- The last spur gear of a toy spider's drive: it turns the main shaft and lifts eight legs, each once a turn.
- Datum: the underside on which the legs bear, on the shaft's axis; up is positive.
- Idler: acetal, 16 teeth, module 0.5, 20°, at 20 mm, from −0.8 to 3.2. It makes four turns to one.
- Legs: ABS noses of 3.2 mm diameter touch at radius 14.2. Their pivots are at radius 36, height −12.3. Each leg must tilt 9°; only its weight returns it, at about 100 rad/s².
- Main shaft: 2 mm, knurled, ending at 2.6. A fixed bearing lies below −2.7.
- Cover: underside at 3.8, with a 3.55 mm hole that steadies the gear; side wall at radius 17.8.
- 24 mN m at 115 rpm, both ways, and 132 mN m when a child shoves the toy; 100,000 a year.

Four to one against 16 teeth gives 64 teeth, 33 mm over the tips, which clears the cover's wall by 1.3 mm. Gear and cam are one PA6 moulding, so nothing can slip between them, and nylon runs well on the acetal idler.

The ramp hangs under the web. For 9 degrees it presses a nose down 3.5 mm, and the nose swings in from radius 14.2 to 12.8 meanwhile, so the ramp covers 12 to 14.9. It spans 160 degrees: at 115 rpm its crest then asks 58 rad/s² of a falling leg, which gravity supplies. Half that span would ask four times as much, and the noses would leave the ramp.

The rim is 3 mm wide and the web 1.5. In a shove a tooth takes 132 / 16 = 8 N, which that width bears. A hub reaches down 2.4 mm, so the blind bore grips 5 mm of shaft and its floor sets the height. A 3.4 mm journal on top runs in the cover.

The part in FreeCAD (millimetres):

```python
"""Cam gear, built with its underside at z = 0.

PIVOT_Z, NOSE_Z, CAM_Z, COVER_Z and SHAFT_TOP are heights over the floor on which the toy stands; less CAM_Z, they count from the underside.
"""

import math
import FreeCAD as App
import Part
from FreeCAD import Vector

WALL = 1.5
DRAFT = 0.6
PIVOT_R, PIVOT_Z = 36, 19.1  # leg pivots
END_PLAY = 0.3
LEAD = 0.3  # lead-in chamfers
PRESSED_D = 1.98
NOSE_D, NOSE_R, CAM_Z = 3.2, 14.2, 31.4  # the lever's nose bears on the underside of the cam gear
NOSE_Z = CAM_Z - NOSE_D / 2 - 0.02
LIFT, LOBE_HALF, LOBE_R = 9, 80, (12, 14.9)  # degrees of lift, half the lobe's angle, its radii
MODULE, BACKLASH = 0.5, 0.07  # backlash comes off each tooth
CAM_TEETH = 64
CAM_H = 3
CAM_HUB, CAM_BORE, SPIGOT_D = 2.4, 5, 3.4  # how far the cam gear's hub hangs down, its blind bore's depth, and its journal in the cover
COVER_Z = 35.2  # underside of the gear cover
SHAFT_TOP = 37  # top of the idler's shaft; the cam gear's journal ends 0.5 higher


def tan(degrees):
    return math.tan(math.radians(degrees))


def polar(r, degrees, z=0):
    return Vector(r * math.cos(math.radians(degrees)), r * math.sin(math.radians(degrees)), z)


def post(d, root, tip, draft=DRAFT):
    """A drafted round post from height root to height tip, where it has its diameter."""
    height = abs(tip - root)
    return Part.makeCone(d / 2 + height * tan(draft), d / 2, height, Vector(0, 0, root), Vector(0, 0, math.copysign(1, tip - root)))


def bore(d, mouth, floor):
    """The pin that forms a hole of diameter d, with a lead-in at its mouth."""
    r = d / 2
    lead_in = Part.makeCone(r + LEAD, r, LEAD, Vector(0, 0, mouth))
    return lead_in.fuse(Part.makeCylinder(r, floor - mouth - LEAD, Vector(0, 0, mouth + LEAD)))


def toothed(teeth, root, tip, half):
    """A ring of teeth, the first along +x; half(r): half a tooth's angle at that radius."""
    middle = 0.6 * root + 0.4 * tip
    edges = []
    for k in range(teeth):
        at = 360 * k / teeth
        rising = [polar(r, at - half(r)) for r in (root, middle, tip)]
        falling = [polar(r, at + half(r)) for r in (tip, middle, root)]
        edges += [
            Part.Arc(*rising).toShape(),
            Part.LineSegment(rising[-1], falling[0]).toShape(),
            Part.Arc(*falling).toShape(),
            Part.LineSegment(falling[-1], polar(root, at + 360 / teeth - half(root))).toShape(),
        ]
    return Part.Face(Part.Wire(edges))


def gear_outline(teeth):
    """Involute teeth of 20 degrees."""
    pitch = MODULE * teeth / 2
    base, thickness = pitch * math.cos(math.radians(20)), MODULE * math.pi / 2 - BACKLASH

    def involute(r):
        a = math.acos(min(base / r, 1))
        return math.tan(a) - a

    def half(r):
        return math.degrees(thickness / (2 * pitch) + involute(pitch) - involute(r))

    return toothed(teeth, pitch - MODULE * 1.25, pitch + MODULE, half)


def lift(from_lobe):
    """Degrees by which a leg is raised when the lobe stands so many degrees from its lever."""
    off = abs((from_lobe + 180) % 360 - 180)
    return LIFT * (1 + math.cos(math.pi * off / LOBE_HALF)) / 2 if off < LOBE_HALF else 0


def nose_place(from_lobe):
    """Radius of a lever's nose, and how far the lobe has pressed it down."""
    turn = App.Rotation(Vector(0, 1, 0), -lift(from_lobe))
    arm = turn.multVec(Vector(NOSE_R - PIVOT_R, 0, NOSE_Z - PIVOT_Z))
    return PIVOT_R + arm.x, NOSE_Z - PIVOT_Z - arm.z


def cam_lobe():
    """The ramp under the cam gear, laid off from the path of the noses; its ends run out inside the web."""
    sections, steps = [], 32
    for k in range(steps + 1):
        at = LOBE_HALF * (2 * k / steps - 1)
        r, drop = nose_place(at)
        slope = math.atan((nose_place(at + 0.5)[1] - nose_place(at - 0.5)[1]) / (r * math.radians(1)))
        at += math.degrees(NOSE_D / 2 * math.sin(slope) / r)
        face = -drop - NOSE_D / 2 * (1 - math.cos(slope)) + 0.08 * (k in (0, steps))
        lean = (0.6 - face) * tan(1.5)
        corners = [(LOBE_R[0] + lean, face), (LOBE_R[1] - lean, face), (LOBE_R[1], 0.6), (LOBE_R[0], 0.6)]
        points = [polar(radius, at, z) for radius, z in corners]
        sections.append(Part.makePolygon(points + points[:1]))
    return Part.makeLoft(sections, True, False, False, 8)


hub_top = COVER_Z - END_PLAY - CAM_Z
spigot_top = SHAFT_TOP + 0.5 - CAM_Z

spigot = Part.makeCylinder(SPIGOT_D / 2, spigot_top - hub_top, Vector(0, 0, hub_top))
spigot = spigot.makeChamfer(LEAD, [e for e in spigot.Edges if e.BoundBox.ZMin > spigot_top - 0.01])

gear = gear_outline(CAM_TEETH).extrude(Vector(0, 0, CAM_H))
gear = gear.cut(post(MODULE * (CAM_TEETH - 2.5) - 3, CAM_H + 1, WALL, 2))
gear = gear.fuse(post(5, 1, hub_top))
gear = gear.fuse(post(5, 1, -CAM_HUB))
gear = gear.fuse(spigot)
gear = gear.fuse(cam_lobe())
gear = gear.cut(bore(PRESSED_D, -CAM_HUB, CAM_BORE - CAM_HUB))

result = gear
Part.show(result)
```
